This piece forms one long wall and both end walls of a clockwork toy's frame. x runs from the front wall's outer face, y up from the underside.

- Shafts turning in the long wall, diameter at (x, y): 2.0 at (4.1, 3.4) and (49.1, 3.4); 4.1 at (26.6, 8.1); 1.5 at (57.7, 8.6); 1.2 at (65.3, 3.4), (72.9, 2.7) and (72.9, 9.5).
- Fixed pins: 1.8 at (81.7, 2.5), 1.7 at (84.5, 4.9).
- A 0.5 mm side plate closes the frame, 13.6 mm between inner faces. Its own end tabs occupy y 3.2 to 8.0; the front one bends round the outside of the front wall, 0.1 mm clear of it, with 0.3 mm inside radius; the tail one ends at x 87.5. It must stay shut without loose fasteners.
- A spring tongue, 3.2 wide, centred 3.2 mm inside the long wall's inner face, is curled to 0.8 mm inside radius and must swivel at the front wall, y 8.2. It pulls with 7.8 N, mostly rearward.
- Indoor use; 60,000 a year.

The piece needs many accurate holes and two square corners at low cost, so it is stamped from 0.5 mm DC01 in a progressive die. All bearings are punched with 0.1 mm of play. The front axle's hole stands in a 0.5 mm collar, which doubles its bearing length.

Outward lips, 1.3 mm below and 0.9 mm above, stiffen the long edges of the thin wall. Each end wall carries two tabs, above and below the side plate's own. They reach 2.7 mm from the end wall's outer face; the plate begins 0.8 mm in from there, so they lap it by 1.9 mm and hold it shut.

For the spring, a window 3.6 mm wide and a lowered top edge leave a bar 1.3 mm high. Its corners fit inside the tongue's 0.8 mm radius, so the eye can swivel. With 7.8 N spread over the tongue, the bar bends to about 70 MPa, half the lowest yield stress of DC01. A second window lies below the first.

CAD program (CadQuery, mm):

```python
"""Frame channel. The far wall with both end walls; its four tabs stand straight until the side plate is on."""

from math import cos, radians, sin
import cadquery as cq


def polar(radius, angle, about=(0, 0)):
    return (about[0] + radius * cos(radians(angle)), about[1] + radius * sin(radians(angle)))


def centres(a, b):
    return (a[0] * a[1] + b[0] * b[1]) / 2


# gears: module, teeth
MAIN = (0.5, 45)
IDLER = (0.5, 19)
AXLE_PINION = (0.5, 9)
TAKE_OFF = (0.4, 34)
STEP_UP_PINION = (0.4, 16)
STEP_UP_WHEEL = (0.4, 32)
TRANSFER_PINION = (0.4, 14)  # a plain idler
SPARK_IDLER = (0.4, 24)
STRIKER_PINION = (0.4, 10)
ARBOR = (26.6, 8.1)
IDLER_DROP, AXLE_DROP, STEP_UP_RISE = 11.2, 13, 31  # slopes of the centre lines, degrees
FRONT_IDLER = polar(centres(MAIN, IDLER), 180 + IDLER_DROP, ARBOR)
REAR_IDLER = polar(centres(MAIN, IDLER), -IDLER_DROP, ARBOR)
FRONT_AXLE = polar(centres(IDLER, AXLE_PINION), 180 + AXLE_DROP, FRONT_IDLER)
REAR_AXLE = polar(centres(IDLER, AXLE_PINION), -AXLE_DROP, REAR_IDLER)
STEP_UP = polar(centres(TAKE_OFF, STEP_UP_PINION), STEP_UP_RISE, REAR_AXLE)
TRANSFER = polar(centres(STEP_UP_WHEEL, TRANSFER_PINION), -34, STEP_UP)
LOW_SHAFT = polar(centres(TRANSFER_PINION, SPARK_IDLER), -5.5, TRANSFER)
STRIKER = polar(centres(SPARK_IDLER, STRIKER_PINION), 90, LOW_SHAFT)
PIVOT = (81.7, 2.5)
STOP = (84.5, 4.9)
SHEET, BEND_R = 0.5, 0.3
CORNER = SHEET + BEND_R
FRAME_L = 87.5
FRAME_H = 11.6
WALL_OUT = 7.3
WALL_IN = WALL_OUT - SHEET
TOP_LIP, BOTTOM_LIP = 0.9, 1.3  # beyond the wall
LIP_SETBACK = 1.9  # from the channel's ends
TABS = ((CORNER, 3.0), (8.2, FRAME_H - CORNER))  # heights of the two tabs on each end wall
TAB_L, TAB_R = 2.7, 0.9
WINDOWS, WINDOW_W = ((2.8, 4.1), (6.1, 7.5)), 3.6
FINGER_SLIT = 0.6  # frees the far end of the finger between the windows
SADDLE_Y, SADDLE_Z = 9.9, -0.2  # the lowered edge beside the mainspring
ANCHOR_TOP = 8.8  # behind the strip the wall ends in a narrow bar, on which the spring's eye swivels
NICK_W, NICK_H = 1.2, 0.5
COLLAR_H = 0.5
HOLE_PLAY = 0.1  # two gears part by this much at most, and still mesh with a contact ratio of 1.2
AXLE_SEAT_D = 2.0
STEP_UP_SHAFT_D = 1.5
SHAFT_D = 1.2
STRIP_Z = -3.6
JOURNAL_D = 4.1
PIVOT_TAIL_D = 1.8
STOP_D = 1.7

WALL_HOLES = [(ARBOR, JOURNAL_D + HOLE_PLAY), (REAR_AXLE, AXLE_SEAT_D + HOLE_PLAY), (STEP_UP, STEP_UP_SHAFT_D + HOLE_PLAY),
              (TRANSFER, SHAFT_D + HOLE_PLAY), (LOW_SHAFT, SHAFT_D + HOLE_PLAY), (STRIKER, SHAFT_D + HOLE_PLAY),
              (STOP, STOP_D + HOLE_PLAY)]
FAR_HOLES = [*WALL_HOLES, (PIVOT, PIVOT_TAIL_D + HOLE_PLAY)]
COLLAR_BORE = AXLE_SEAT_D + HOLE_PLAY


def far_wall():
    """The long wall between its two lips, with its holes and the front axle's collar."""
    section = [(-WALL_OUT - BOTTOM_LIP, 0), (-WALL_IN, 0), (-WALL_IN, FRAME_H), (-WALL_OUT - TOP_LIP, FRAME_H),
               (-WALL_OUT - TOP_LIP, FRAME_H - SHEET), (-WALL_OUT, FRAME_H - SHEET), (-WALL_OUT, SHEET),
               (-WALL_OUT - BOTTOM_LIP, SHEET)]  # across and up
    wall = (
        cq.Workplane("ZY", origin=(LIP_SETBACK, 0, 0))
        .polyline(section).close()
        .extrude(-(FRAME_L - 2 * LIP_SETBACK))
        .edges("|X").edges(">>Z[-2]").fillet(BEND_R)
        .edges("|X").edges(">>Z").fillet(CORNER)
    )
    face = cq.Workplane("XY", origin=(0, 0, -WALL_OUT))
    collar = face.moveTo(*FRONT_AXLE).circle((COLLAR_BORE + SHEET) / 2).extrude(-COLLAR_H)
    holes = cq.Workplane("XY", origin=(0, 0, -WALL_OUT))
    for centre, diameter in [*FAR_HOLES, (FRONT_AXLE, COLLAR_BORE)]:
        holes = holes.moveTo(*centre).circle(diameter / 2)
    return wall.union(collar).cut(holes.extrude(COLLAR_H, both=True))


def end_wall(edge):
    """The front end wall with its two folded tabs; between them it stops at the given edge."""
    plan = [(LIP_SETBACK, -WALL_OUT), (0, -WALL_OUT), (0, WALL_OUT + SHEET), (TAB_L, WALL_OUT + SHEET),
            (TAB_L, WALL_OUT), (SHEET, WALL_OUT), (SHEET, -WALL_IN), (LIP_SETBACK, -WALL_IN)]  # along and across
    gap = (
        cq.Workplane("XY")
        .box(TAB_L, TABS[1][0] - TABS[0][1], TAB_L, centered=False)
        .translate((0, TABS[0][1], edge))
    )
    return (
        cq.Workplane("XZ", origin=(0, CORNER, 0))
        .polyline(plan).close()
        .extrude(-(FRAME_H - 2 * CORNER))
        .edges("|Y").edges(">>X[1]").fillet(BEND_R)
        .edges("|Y").edges("<<X").fillet(CORNER)
        .cut(gap)
        .edges("|Z").edges(">>X").fillet(TAB_R)
    )


FRONT_EDGE = WALL_IN - 0.08  # the front wall's edge lies in the bend of the side plate's clasp
SADDLE = [(-WALL_OUT - SHEET, SADDLE_Y), (-WALL_IN, SADDLE_Y), (-WALL_IN, ANCHOR_TOP), (SADDLE_Z, ANCHOR_TOP), (SADDLE_Z, SADDLE_Y),
          (SADDLE_Z + FRAME_H - SADDLE_Y, FRAME_H), (-WALL_OUT - SHEET, FRAME_H)]  # across and up
SLIT = (STRIP_Z - WINDOW_W / 2, sum(WINDOWS[0]) / 2, STRIP_Z - WINDOW_W / 2 + FINGER_SLIT, sum(WINDOWS[1]) / 2)  # two corners
NICK = [(-NICK_W / 2, CORNER), (NICK_W / 2, CORNER), (0, CORNER + NICK_H)]

channel = (
    far_wall()
    .union(end_wall(FRONT_EDGE))
    .union(end_wall(WALL_IN).mirror("YZ").translate((FRAME_L, 0, 0)))
)

# the front wall: anchor windows, saddle and nick
for low, high in WINDOWS:
    window = (
        cq.Workplane("ZY")
        .center(STRIP_Z, (low + high) / 2)
        .rect(WINDOW_W, high - low)
        .extrude(-CORNER)
        .edges("|X").fillet(SHEET / 2)
    )
    channel = channel.cut(window)
slit = (
    cq.Workplane("ZY")
    .center(*SLIT[:2])
    .rect(FINGER_SLIT, SLIT[3] - SLIT[1], centered=False)
    .extrude(-CORNER)
)
channel = channel.cut(slit)
for outline in (SADDLE, NICK):
    channel = channel.cut(cq.Workplane("ZY").polyline(outline).close().extrude(-CORNER))

result = channel
```
